- Closes the rear of a carrier that slides in a press barrel, and holds a screw nut and a guide band in it.
- Datum: the carrier's rear face, z = 0, z into the carrier.
- Nut: 55 mm outside, in a 55 mm pocket, its end ring (49 to 54 mm) at z 2. It must be held without play. A wiper 49 mm across lies inside the nut's end.
- Carrier: 89 mm outside, six M5 threads 13 mm deep on a 72 mm circle at 30°, 90° and so on. Six 4 mm air holes on a 76 mm circle at 0°, 60° and so on must stay open.
- Guide band: 85 mm inside, 15 mm wide, open to the rear.
- Barrel bore 90 mm; the screw through the middle is 27 mm.
- With the ram retracted, a buffer lies at z −12 and must stay 1.5 mm clear.
- Pull from the nut: up to 30 kN in a jam. 200 a year.

One turned disc does three jobs. Its spigot, 54.9 mm across and 2.5 mm long, reaches the nut before the faces meet. The 0.5 mm gap that stays open shows that the nut is clamped. The 89 mm rim overlaps the end of the guide band and keeps it in its seat, yet clears the barrel by 0.5 mm all round.

The 46 mm bore passes the screw and still covers the edge of the nut's wiper.

A jam on the return pulls with 30 kN. The spigot presses on about 396 mm² of the nut's end, or 76 MPa, and each M5 screw takes 5 kN. A 10 mm disc of C45 leaves 4.5 mm under the sunk heads, and its flat rear face stays 1.5 mm off the buffer.

Six 4 mm holes continue the carrier's air passages. They are drilled together with the counterbores after turning, and the cap is blackened.

The part in CadQuery (millimetres):

```python
"""Nut cap. Here z = 0 is the cap's face round the spigot, 0.5 mm behind the carrier's rear face; z points into the carrier."""

import math
import cadquery as cq


def circle(d, *angles):
    """Places on a bolt circle."""
    return [(d / 2 * math.cos(math.radians(a)), d / 2 * math.sin(math.radians(a))) for a in angles]


CLEARANCE = {3: 3.4, 4: 4.5, 5: 5.5, 6: 6.6, 8: 9.0}
COUNTERBORE = {4: 7.5, 5: 9.5, 6: 11.0, 8: 14.0}
HEAD_ROOM = {4: 4.5, 5: 5.5, 6: 6.5, 8: 8.5}  # counterbore depth
LEAD = 0.5  # lead-in chamfer of the bore and the spigot
EDGE = 1  # chamfer of visible edges
NUT_D = 55
NUT_CAP_T, NUT_CAP_BORE, NUT_CAP_SPIGOT_H = 10, 46, 2.5
CARRIER_D = 89
CAP_SCREWS = circle(72, *range(30, 360, 60))
VENT_D = 4
VENTS = circle(76, *range(0, 360, 60))

cap = (
    cq.Workplane("XY")
    .circle(CARRIER_D / 2)
    .extrude(-NUT_CAP_T)
    .faces("<Z")
    .edges()
    .chamfer(EDGE)
)

spigot = (
    cq.Workplane("XY")
    .circle((NUT_D - 0.1) / 2)
    .extrude(NUT_CAP_SPIGOT_H)
    .faces(">Z")
    .edges()
    .chamfer(LEAD)
)

cap = (
    cap.union(spigot)
    .faces(">Z")
    .workplane(origin=(0, 0, 0))
    .hole(NUT_CAP_BORE)
    .edges(cq.selectors.RadiusNthSelector(0))
    .chamfer(LEAD)
)

cap = (
    cap.faces("<Z")
    .workplane(origin=(0, 0, 0))
    .pushPoints(CAP_SCREWS)
    .cboreHole(CLEARANCE[5], COUNTERBORE[5], HEAD_ROOM[5])
    .faces("<Z")
    .workplane(origin=(0, 0, 0))
    .pushPoints(VENTS)
    .hole(VENT_D)
)

result = cap
```
